This nut holds a hose swivel on a pool cleaner's neck and is the axle of a free bumper wheel. Datum: the nut's lower face, z = 0.

- The neck is 50 mm across and ends at z = 12.5. It has a right-handed round thread, 52 × 3 mm and 1 mm high. Two opposite pips, 1.8 mm high, stand out to 26.7 mm radius at z = 0, as a detent.
- The swivel is ASA, with a shoulder 45.6 mm across under the nut and a 41 mm journal through it. It turns, needs side support, and pulls up with 100 N.
- The wheel is HDPE, with a hub of 46.9 mm bore, 10 mm thick. It goes on by hand, stays on and turns freely. A wall can lift one side of the hub with about 24 N.
- A hose cuff starts at z = 37.
- The nut is tightened by wet hands, without tools.
- Sun, chlorine; 20,000 a year.

Two other plastics run on this nut, and it needs springs, so it is acetal: slippery, wet or dry, and elastic. Plain acetal chalks and cracks in the sun, so it must be a grade stabilised against sunlight.

A lip, 2.5 mm thick and 3.5 mm at its hole, seats on the neck's end. Its 41.3 mm hole is the journal's bearing, with 0.15 mm of play a side. The round thread is only 1 mm deep, so the moulding strips off its core without an unscrewing mould. Twelve pockets in the mouth take the two pips, and twelve ribs outside give grip.

The wheel runs on a 46.4 mm sleeve above, so its loads bypass the swivel. Six fingers, 7 mm wide and 1.6 mm thick, overlap its hub by 0.8 mm and leave 0.4 mm of end play. Bending 0.8 mm over 9.4 mm strains them 1.5 × 1.6 × 0.8 / 9.4² = 2.2%, which acetal bears. Their catches are flat underneath, to resist the 24 N lift. The nut ends at z = 28, short of the cuff.

CAD program (CadQuery, mm):

```python
"""Nut. The union nut. Its lip is the spigot's upper bearing; the wheel runs on its sleeve, under six snap fingers, and so doesn't load the swivel."""

import math
import cadquery as cq

DRAFT = 0.7
PLAY = 0.2  # running clearance a side
LEAD_IN = 0.5
THROUGH = 200  # reach of a cut that passes right through
HEAD_NECK_D = 50
NUT_H = 15
NUT_D = 57
NUT_LIP = 2.5
NUT_RIBS = 12
NUT_RIB_W = 4
NUT_RIB_H = 1.5
NUT_EDGE = 1.2
NUT_TURN = 10
THREAD_PITCH, THREAD_H, THREAD_ROOT_W, THREAD_FLANK, THREAD_CREST_R, THREAD_FROM = 3, 1, 1.9, 30, 0.35, 2.3  # a moulded round thread, 52 x 3
PIP_R, PIP_L, PIP_H = 2.5, 1.8, 0.7  # two pips on the neck stand so far above the thread, and click into the nut's mouth
SWIVEL_PLAY = 0.15
JOURNAL_D = 41
HUB_H = 10
HUB_PLAY = 0.25
SLEEVE_D, SLEEVE_T, SLEEVE_FOOT = 46.4, 1.6, 1  # on the nut, for the wheel
FINGERS, FINGER_W, FINGER_SLIT, FINGER_CATCH, FINGER_TIP = 6, 7, 2, 0.8, 2.6
FINGER_Z = NUT_H + HUB_H + 2 * PLAY


def rise(run, angle=DRAFT):
    return run * math.tan(math.radians(angle))


def outline(points, corner, radius):
    """A closed profile, rounded at the corners that the selector takes."""
    return cq.Sketch().polygon(points + points[:1]).vertices(corner).fillet(radius)


def around(tool, count):
    """Copies of a tool, spread evenly about the z axis."""
    return cq.Workplane("XY").polarArray(0, 0, 360, count).eachpoint(lambda loc: tool.val().moved(loc))


def thread(root_r, way, start, low, high):
    """A right-handed thread that stands out (1) or in (-1) from root_r, begins over the x axis at the height start, and is bevelled off at low and high."""
    sunk, crest_r = root_r - way * 0.3, root_r + way * THREAD_H
    root, crest = THREAD_ROOT_W / 2 + rise(0.3, THREAD_FLANK), THREAD_ROOT_W / 2 - rise(THREAD_H, THREAD_FLANK)
    section = outline([(sunk, -root), (crest_r, -crest), (crest_r, crest), (sunk, root)], ">X" if way > 0 else "<X", THREAD_CREST_R)
    path = cq.Wire.makeHelix(THREAD_PITCH, THREAD_PITCH, root_r)
    turn = cq.Workplane("XZ").placeSketch(section).sweep(path, isFrenet=True).val()
    turns = [turn.moved(cq.Location((0, 0, start + k * THREAD_PITCH))) for k in range(math.ceil((high - start) / THREAD_PITCH + 0.5))]
    back, front = root_r - way * 0.5, crest_r + way * 0.5
    bevel = (
        cq.Workplane("XZ")
        .polyline([(back, low), (front, low + 1.5), (front, high - 1.5), (back, high)])
        .close()
        .revolve(360, (0, 0, 0), (0, 1, 0))
    )
    return cq.Workplane(obj=turns[0].fuse(*turns[1:])).intersect(bevel, clean=False)


def pip(more=0.0):
    """The nut's detent, from the height of its mouth."""
    return (
        cq.Workplane("XY")
        .center(HEAD_NECK_D / 2 + THREAD_H + PIP_H - PIP_R, 0)
        .circle(PIP_R + more)
        .extrude(PIP_L + more)
        .faces(">Z")
        .edges()
        .chamfer(LEAD_IN)
    )


def rib(less):
    return cq.Sketch().rect(2 * NUT_RIB_H - less, NUT_RIB_W - less).vertices().fillet(NUT_EDGE - 0.2)


r, bore, hole, lip = NUT_D / 2, HEAD_NECK_D / 2 + THREAD_H + SWIVEL_PLAY, JOURNAL_D / 2 + SWIVEL_PLAY, NUT_H - NUT_LIP
sleeve, foot, top = SLEEVE_D / 2, NUT_H + SLEEVE_FOOT, FINGER_Z + FINGER_TIP
inside, barb, lean = sleeve - SLEEVE_T, sleeve + HUB_PLAY + FINGER_CATCH, rise(top - foot)
# Drawn tight: the thread's upper flank bears on the head's
root = bore + rise(lip - THREAD_FROM, 1)
start = THREAD_PITCH * NUT_TURN / 360 - THREAD_ROOT_W + rise(root - HEAD_NECK_D / 2, THREAD_FLANK) - 0.02

grip = (
    cq.Workplane("XY", origin=(r, 0, 0))
    .placeSketch(rib(0), rib(0.8).moved(cq.Location((0, 0, NUT_H - 1.5))))
    .loft(ruled=True)
)

catch = (
    cq.Workplane("XZ")
    .polyline([(sleeve - 0.5, FINGER_Z), (barb, FINGER_Z), (barb, FINGER_Z + 0.5), (sleeve - LEAD_IN, top), (sleeve - 1, top)])
    .close()
    .revolve(360, (0, 0, 0), (0, 1, 0))
    .intersect(cq.Workplane("XY").box(THROUGH, FINGER_W + 1, THROUGH, centered=(False, True, False)))
)

near, far = FINGER_W / 2, FINGER_W / 2 + FINGER_SLIT
slits = (
    cq.Workplane("YZ", origin=(inside - 2, 0, 0))
    .polyline([(near, foot), (far, foot), (far + lean, top), (near - lean, top)])
    .close()
    .extrude(2 * SLEEVE_T + 2)
    .mirror("XZ", union=True)
)

shoulder = (r - rise(NUT_H, 1), NUT_H - 0.1)
profile = outline(
    [(root + LEAD_IN, 0), (r, 0), shoulder, (sleeve, NUT_H), (sleeve, top - 1), (sleeve - LEAD_IN, top), (inside + lean, top),
     (inside, foot), (hole - 0.04, foot), (hole, lip + 0.3), (hole + 0.3, lip), (bore, lip), (bore + rise(lip - LEAD_IN, 1), LEAD_IN)],
    cq.selectors.NearestToPointSelector((*shoulder, 0)),
    NUT_EDGE,
)

result = (
    cq.Workplane("XZ")
    .placeSketch(profile)
    .revolve(360, (0, 0, 0), (0, 1, 0))
    .union(around(grip, NUT_RIBS))
    .cut(around(pip(PLAY / 2), NUT_RIBS))
    .union(around(catch, FINGERS))
    .cut(around(slits, FINGERS))
    .union(thread(root, -1, start, THREAD_FROM, lip), clean=False)
)
```
